In the fork of a lifting arm, each hinge pin of 24.98 mm has to be held at both ends, and the inner ring of the bearing beside it has to be clamped. This part does both. From the hinge's middle plane outward, the inner ring (33.6 mm across) ends at 74 mm, a welded fork plate runs from 77 to 89.7 mm, and an adjusting bar follows to the end washer's seat at 99.6 mm. One of these two has a 32 mm hole that must hold the part; the other gives it clearance. Welding may leave the fork's gap slightly wide or narrow, and that must not load the bearing or leave it loose. Each part carries about 6 kN radially and does not turn. The year's need is 600.

The uncertain size is the welded gap, so the bush has no flange to fix its depth. It is a plain sleeve, pressed in from outside until it meets the inner ring. From the ring to the washer's seat is 25.6 mm. Where the gap is wide, a bush of that length would end below the seat by the excess: the 38 mm washer would land on the adjusting bar, and the ring might stay loose. So the bush is 1 mm longer, 26.6 mm, to cover the 1 mm that welding may add on its side, and washer, bush and ring clamp as one stack where the gap is true, narrow or wide by that much. Where it is true, the washer stands 1 mm off the adjusting bar and still keeps it on the bush.

The outside is 32.03 mm for a light press in the 32 mm hole. The bore is made 25.05 mm because pressing closes it by about 0.03 mm, which still lets the pin slide in. On the shortest seat, 9.9 mm long, 6 kN gives 19 MPa.

C45 turned from bar suits this: bore and outside come from one chucking and run true to each other. A 0.8 mm chamfer leads the inner end into the hole. Zinc plating protects it.

The part in build123d (millimetres):

```python
"""Fork bush. z = 0 is the end that meets the inner ring, 74 mm from the hinge's middle plane, and z runs outward."""

from build123d import *

T10 = 9.53
T13 = 12.7
T16 = 15.88
FORK_IN = 77
FORK_OUT = FORK_IN + T13
TUBE = 101.6
EYE_BEARING = (25, 42, 20)  # GE25
HINGE_SHIM = 3
CHEEK_IN = 59
SHORT_BOSS, LONG_BOSS = 2 * (CHEEK_IN - HINGE_SHIM), 2 * (FORK_IN - HINGE_SHIM)
PIN_BUSH_SEAT = 32
PIN_BUSH_TIGHT = 0.03
PIN_BUSH_BORE = 25.05
WASHER_T = 6
BUSH_PROUD = 1  # the bushes of the fork, the clevises and the tail stand out by what welding may add to the gap
CHEEK_OUT, LEVEL_SEAT, TAIL_END = CHEEK_IN + T10, FORK_OUT + T16 - WASHER_T, TUBE / 2 + T10 + BUSH_PROUD
CLEVIS_IN = 22
CLEVIS_END = CLEVIS_IN + T10 + BUSH_PROUD


def corners(profile):
    """Radius and height of each corner of a turned profile, given as (diameter, z) or (diameter, z, chamfer)."""
    plain, out = [Vector(p[0] / 2, p[1]) for p in profile], []
    for k, p in enumerate(profile):
        sides = (plain[k - 1], plain[(k + 1) % len(plain)]) if len(p) > 2 else ()
        out += [plain[k] + (q - plain[k]).normalized() * p[2] for q in sides] or [plain[k]]
    return [(p.X, p.Y) for p in out]


def half_section(profile):
    with BuildSketch(Plane.XZ) as sketch:
        Polygon(*corners(profile), align=None)
    return sketch.sketch


PIN_BUSHES = {"fork": LEVEL_SEAT + BUSH_PROUD - LONG_BOSS / 2, "head": CHEEK_OUT - SHORT_BOSS / 2, "clevis": CLEVIS_END - EYE_BEARING[2] / 2, "tail": TAIL_END - EYE_BEARING[2] / 2}


def pin_bush_profile(kind):
    d, length = PIN_BUSH_SEAT + PIN_BUSH_TIGHT, PIN_BUSHES[kind]
    return [(PIN_BUSH_BORE, 0, 0.6), (d, 0, 0.8), (d, length, 0.3), (PIN_BUSH_BORE, length, 0.6)]


kind = "fork"

with BuildPart() as p:
    revolve(half_section(pin_bush_profile(kind)), Axis.Z)

result = p.part
```
